The starter battery of a slope mower has to stay put on a flat steel deck while the machine climbs, tips and shakes. It is 207 mm long, 129 mm deep and 200 mm high, weighs 13 kg, and has lower edges rounded to about 5 mm. Its long side lies across the machine.

Two clamps, one at each short end, already draw it down by its ledges. They don't locate it fore and aft; this part must. Allow for 3 g in that direction. From the battery's middle there is 70 mm of room ahead and 70 mm behind. Acid mist and damp are possible. We build 200 machines a year.

Only fore and aft movement is left to stop, so a channel is enough: a floor and two upright lips along the battery's long sides. I laser-cut a strip of 2 mm DC01, fold it twice and weld it to the deck.

The lips stand 131 mm apart inside, 2 mm more than the battery's nominal depth. At 129 mm there would be no play: powder coat on both lips takes about 0.2 mm and the folds can come out 0.5 mm too close, so the battery might not go in. At 131 mm the battery keeps at least 1.3 mm of play. Inside bends of 2 mm stay clear of its 5 mm edges, so it sits flat on the floor. Outside, the tray is 135 mm deep, which keeps within the 140 mm of room.

At 3 g the battery pushes with 383 N. If all of it acts at the top of one lip, 22 mm up, the bend sees 8.4 N m over 177 mm of length, about 71 MPa. The tray ends 15 mm short of the battery at each end, clear of the clamps, and its open ends let water out. Powder coat protects the steel.

The model, in CadQuery:

```python
"""Battery tray."""

import cadquery as cq

BATTERY_SIZE = (207, 129, 200)
TRAY_T = 2
PLAY = 1  # between the battery and each lip, for the coat and the folds' tolerance
LIP_HEIGHT = 22
BEND_RADIUS = 2  # inside the folds

wide, deep, _ = BATTERY_SIZE
lip = deep / 2 + PLAY + TRAY_T

inside = (
    cq.Workplane("XY", origin=(0, 0, TRAY_T))
    .box(wide - 30, 2 * (lip - TRAY_T), LIP_HEIGHT - TRAY_T, centered=(True, True, False))
    .edges("|X and <Z")
    .fillet(BEND_RADIUS)
)

result = (
    cq.Workplane("XY")
    .box(wide - 30, 2 * lip, LIP_HEIGHT, centered=(True, True, False))
    .edges("|X and <Z")
    .fillet(BEND_RADIUS + TRAY_T)
    .cut(inside)
)
```
